This part is the springy body of a vacuum suction cup; it hangs on a robot's spigot and carries a soft sealing lip of 30 Shore A polyurethane. Measured down from the spigot's flat shoulder, the stem is 9.4 mm in diameter and 2.8 mm long, and the square-backed barb below it is 13.5 mm; the lip takes over at 23.2 mm diameter on its upper face, 22.1 mm down, and at 29 mm diameter on its underside, 25.3 mm down, with those faces falling outward at 28 and 25 degrees and a 0.7 mm step at each end of the overlap. It must shorten by at least 6 mm at -60 kPa with 1 kg hanging on it, tilt 10 degrees, stay round at -90 kPa, pass 28 N to the barb and spring open, at 10 to 40 °C, between cups at 45 mm centres, and 100,000 are needed a year.

The wall must fold at -60 kPa yet stay round at -90 kPa, so I choose 60 Shore A polyurethane and vary the thickness. Two folds with 40 degree cones share the travel and tilt. They are 1.3 mm thick where they meet the 32 mm rims, and the two between the rims thicken into a 2.1 mm upper waist, which acts as a stiffening ring.

The 8.5 mm bore seals on the stem. A 3 mm flange is nipped in the 2.8 mm gap, and a 12.8 mm socket grips the barb. Below the lower waist the wall runs on as a stepped foot, so the lip's bond lies clear of the hinge.

It is injection moulded round a loose core, with side slides for the outer waists. Below its mouth the neck only widens downward, so just the waists stretch at stripping, the upper one by 47%. The round pad on the seating face takes the gate.

CAD program (FreeCAD, mm):

```python
"""Bellows, neck up: z = 0 is the plane of the lip's edge, and the spigot's shoulder seats at z = HEIGHT, from which depths are measured down."""

import math
import FreeCAD as App
import Part
from FreeCAD import Vector

HEIGHT = 26.8
STEM_L = 2.8  # from the fitting's shoulder to the square back of its barb
BARB_D = 13.5
NECK_D = 20.5
NECK_DRAFT = 1
NECK_EDGE_R = 0.2
NECK_ROOT_R = 2
BORE_D = 8.5  # stretched 10% on the stem, where it seals
BORE_H = 1.6
BORE_LEAD_IN = 0.3
RELIEF_D = 9.6  # under the sealing land the bore steps out, down to the square face that catches the barb
FLANGE_NIP = 0.2  # the flange is squeezed between shoulder and barb
BARB_GRIP = 0.7  # interference of the socket on the barb's rim, which steadies the cup and is a second seal
SOCKET_DEPTH = 7  # from the seating face; it opens straight into the folds, so nothing in the neck hooks on the core
SOCKET_ROOT_R = 0.3
SOCKET_R = 0.5
PAD_CIRCLE_D = 15
PAD_ANGLE = 10
PAD_H = 0.3
ROUND_PAD_D = 3.4
OBLONG_PAD_L = 3.2
OBLONG_PAD_W = 1.5
OBLONG_PAD_R = 0.2
RIM_D = 32
RIM_T = 2
RIM_R = 0.9
LOWER_RIM_Z = 9.5
FOLD_PITCH = 8.2
FOLD_ANGLE = 40
SHOULDER_D = 29  # where the cones meet the rims
WAIST_R = 0.5
THROAT_R = 2.1  # inside each waist
CREASE_R = 0.5  # inside each rim
WALL = 1.3  # at the shoulders; thin enough for -60 kPa to close the folds with the payload hanging on them
WALL_TAPER = 8  # two cones thicken into the upper waist, a ring that keeps the open folds round at -90 kPa
ROOF_IN_ANGLE = 30  # the upper cone thickens toward the neck, which it carries the load into
SEAM_W = 0.25  # the fine ridges that the mould's joints leave, down the folds and round each rim
SEAM_H = 0.06
RIM_SEAM_H = 0.1
LIP_D = 37
LIP_ANGLE = 28
LIP_EDGE_T = 1
LIP_UNDER_ANGLE = 25  # the underside is smooth, and the lip thickens toward the waist
LIP_LAND = 0.7  # from the edge to where the underside starts to rise
LAP_INNER_D = 23.2  # where the soft compound starts on the upper side
LAP_OUTER_D = 29  # where the foot ends on the underside, inside the sealing band
LAP_STEP = 0.7  # each compound ends in a square step
LAP_R = 0.3
UPPER_RIM_Z = LOWER_RIM_Z + FOLD_PITCH
SOCKET_D = BARB_D - BARB_GRIP
FLANGE_T = STEM_L + FLANGE_NIP
FLANGE_Z = HEIGHT - FLANGE_T
CEILING_Z = HEIGHT - SOCKET_DEPTH


class Slope:
    """A conical face in section: the line through (r, z) that rises outward at this angle."""

    def __init__(self, r, z, angle):
        self.angle = angle
        self.rise = math.tan(math.radians(angle))
        self.apex = z - r * self.rise

    def at_r(self, r):
        return r, self.apex + r * self.rise

    def at_z(self, z):
        return (z - self.apex) / self.rise, z

    def meet(self, other):
        return self.at_r((other.apex - self.apex) / (self.rise - other.rise))

    def offset(self, above):
        return Slope(0, self.apex + above / math.cos(math.radians(self.angle)), self.angle)

    def beside(self, r, above):
        """The point that stands square above the face at radius r."""
        angle = math.radians(self.angle)
        return r - above * math.sin(angle), self.apex + r * self.rise + above * math.cos(angle)


NECK_SIDE = Slope(NECK_D / 2, HEIGHT, NECK_DRAFT - 90)
UPPER_ROOF = Slope(SHOULDER_D / 2, UPPER_RIM_Z + RIM_T / 2, -FOLD_ANGLE)
UPPER_FLOOR = Slope(SHOULDER_D / 2, UPPER_RIM_Z - RIM_T / 2, FOLD_ANGLE)
LOWER_ROOF = Slope(SHOULDER_D / 2, LOWER_RIM_Z + RIM_T / 2, -FOLD_ANGLE)
LOWER_FLOOR = Slope(SHOULDER_D / 2, LOWER_RIM_Z - RIM_T / 2, FOLD_ANGLE)
LIP_TOP = Slope(LIP_D / 2, LIP_EDGE_T, -LIP_ANGLE)
SOCKET_SIDE = Slope(SOCKET_D / 2, FLANGE_Z, NECK_DRAFT - 90)
UPPER_FLOOR_IN = Slope(*UPPER_FLOOR.beside(SHOULDER_D / 2, WALL), FOLD_ANGLE - WALL_TAPER)
UPPER_ROOF_IN = Slope(*UPPER_FLOOR_IN.at_z(UPPER_RIM_Z), -ROOF_IN_ANGLE)
LOWER_ROOF_IN = Slope(*LOWER_ROOF.beside(SHOULDER_D / 2, -WALL), WALL_TAPER - FOLD_ANGLE)
LOWER_FLOOR_IN = LOWER_FLOOR.offset(WALL)
LIP_UNDER = Slope(LIP_D / 2 - LIP_LAND, 0, -LIP_UNDER_ANGLE)


def rounded_face(corners):
    """Face in the XZ plane; each corner is (r, z, fillet radius), with radius 0 for a sharp one."""
    points = [Vector(r, 0, z) for r, z, _ in corners]
    bends = []
    for i, point in enumerate(points):
        radius = corners[i][2]
        if radius == 0:
            bends.append((point, None, point))
            continue
        back = (points[i - 1] - point).normalize()
        ahead = (points[(i + 1) % len(points)] - point).normalize()
        half = back.getAngle(ahead) / 2
        length = radius / math.tan(half)
        middle = point + (back + ahead).normalize() * (radius / math.sin(half) - radius)
        bends.append((point + back * length, middle, point + ahead * length))

    edges = []
    for i, (start, middle, end) in enumerate(bends):
        if middle is not None:
            edges.append(Part.Arc(start, middle, end).toShape())
        edges.append(Part.LineSegment(end, bends[(i + 1) % len(bends)][0]).toShape())
    return Part.Face(Part.Wire(edges))


def wall_section():
    """Half section of the neck, the folds and the foot, which ends in the stepped lap."""
    mouth = [(BORE_D / 2, HEIGHT - BORE_LEAD_IN, 0), (BORE_D / 2 + BORE_LEAD_IN, HEIGHT, 0)]
    neck_edge = (NECK_D / 2, HEIGHT, NECK_EDGE_R)
    neck_root = (*NECK_SIDE.meet(UPPER_ROOF), NECK_ROOT_R)
    upper_rim, lower_rim = (
        [
            (SHOULDER_D / 2, z + RIM_T / 2, 0),
            (RIM_D / 2, z + RIM_T / 2, RIM_R),
            (RIM_D / 2, z - RIM_T / 2, RIM_R),
            (SHOULDER_D / 2, z - RIM_T / 2, 0),
        ]
        for z in (UPPER_RIM_Z, LOWER_RIM_Z)
    )
    upper_waist = (*UPPER_FLOOR.meet(LOWER_ROOF), WAIST_R)
    lower_waist = (*LOWER_FLOOR.meet(LIP_TOP), WAIST_R)
    lap = [
        (*LIP_TOP.at_r(LAP_INNER_D / 2), 0),
        (*LIP_TOP.beside(LAP_INNER_D / 2, -LAP_STEP), LAP_R),
        (*LIP_UNDER.beside(LAP_OUTER_D / 2, LAP_STEP), LAP_R),
        (*LIP_UNDER.at_r(LAP_OUTER_D / 2), 0),
    ]
    outside = [*mouth, neck_edge, neck_root, *upper_rim, upper_waist, *lower_rim, lower_waist, *lap]

    flange = [(BORE_D / 2, HEIGHT - BORE_H, 0), (RELIEF_D / 2, HEIGHT - BORE_H, 0), (RELIEF_D / 2, FLANGE_Z, 0)]
    socket_root = (*SOCKET_SIDE.at_z(FLANGE_Z), SOCKET_ROOT_R)
    ceiling = [(*SOCKET_SIDE.at_z(CEILING_Z), SOCKET_R), (*UPPER_ROOF_IN.at_z(CEILING_Z), SOCKET_R)]
    upper_crease = (*UPPER_ROOF_IN.meet(UPPER_FLOOR_IN), CREASE_R)
    lower_crease = (*LOWER_ROOF_IN.meet(LOWER_FLOOR_IN), CREASE_R)
    upper_throat = (*UPPER_FLOOR_IN.meet(LOWER_ROOF_IN), THROAT_R)
    lower_throat = (*LOWER_FLOOR_IN.meet(LIP_UNDER), THROAT_R)
    inside = [*flange, socket_root, *ceiling, upper_crease, upper_throat, lower_crease, lower_throat]

    return rounded_face([*outside, *reversed(inside)])


def seam_section():
    """A skin over the outside of the folds, from the middle of the lower rim to that of the upper."""
    roof, floor = LOWER_ROOF.offset(SEAM_H), UPPER_FLOOR.offset(-SEAM_H)
    rim_r = RIM_D / 2 + SEAM_H
    lower_z = LOWER_RIM_Z + RIM_T / 2 + SEAM_H
    upper_z = UPPER_RIM_Z - RIM_T / 2 - SEAM_H
    # The back of the skin is buried halfway into the wall
    roof_back, floor_back = LOWER_ROOF.offset(-WALL / 2), UPPER_FLOOR.offset(WALL / 2)
    return rounded_face([
        (rim_r, LOWER_RIM_Z, 0),
        (rim_r, lower_z, RIM_R + SEAM_H),
        (*roof.at_z(lower_z), 0),
        (*roof.meet(floor), WAIST_R - SEAM_H),
        (*floor.at_z(upper_z), 0),
        (rim_r, upper_z, RIM_R + SEAM_H),
        (rim_r, UPPER_RIM_Z, 0),
        (*floor_back.at_z(UPPER_RIM_Z), 0),
        (*floor_back.meet(roof_back), 0),
        (*roof_back.at_z(LOWER_RIM_Z), 0),
    ])


# Neck, two folds and the foot that the lip is bonded to
bellows = wall_section().revolve(Vector(0, 0, 0), Vector(0, 0, 1), 360)

# Pads on the seating face
round_pad = Part.makeCylinder(ROUND_PAD_D / 2, PAD_H, Vector(PAD_CIRCLE_D / 2, 0, HEIGHT))
oblong_pad = Part.makeBox(
    OBLONG_PAD_W, OBLONG_PAD_L, PAD_H,
    Vector(-PAD_CIRCLE_D / 2 - OBLONG_PAD_W / 2, -OBLONG_PAD_L / 2, HEIGHT),
)
upright = [e for e in oblong_pad.Edges if e.BoundBox.ZLength > PAD_H / 2]
oblong_pad = oblong_pad.makeFillet(OBLONG_PAD_R, upright)
pads = [pad.rotated(Vector(0, 0, 0), Vector(0, 0, 1), PAD_ANGLE) for pad in (round_pad, oblong_pad)]
bellows = bellows.multiFuse(pads).removeSplitter()

# Seam at +X, and its twin at -X
seam = seam_section().translated(Vector(0, -SEAM_W / 2, 0)).extrude(Vector(0, SEAM_W, 0))
twin = seam.mirror(Vector(0, 0, 0), Vector(1, 0, 0))
bellows = bellows.multiFuse([seam, twin]).removeSplitter()

# Seam round the crown of each rim
rim_seams = []
for z in (LOWER_RIM_Z, UPPER_RIM_Z):
    base = Vector(0, 0, z - SEAM_W / 2)
    crown = Part.makeCylinder(RIM_D / 2 + RIM_SEAM_H, SEAM_W, base)
    rim_seams.append(crown.cut(Part.makeCylinder(RIM_D / 2 - RIM_SEAM_H, SEAM_W, base)))
bellows = bellows.multiFuse(rim_seams).removeSplitter()

result = bellows
Part.show(result)
```
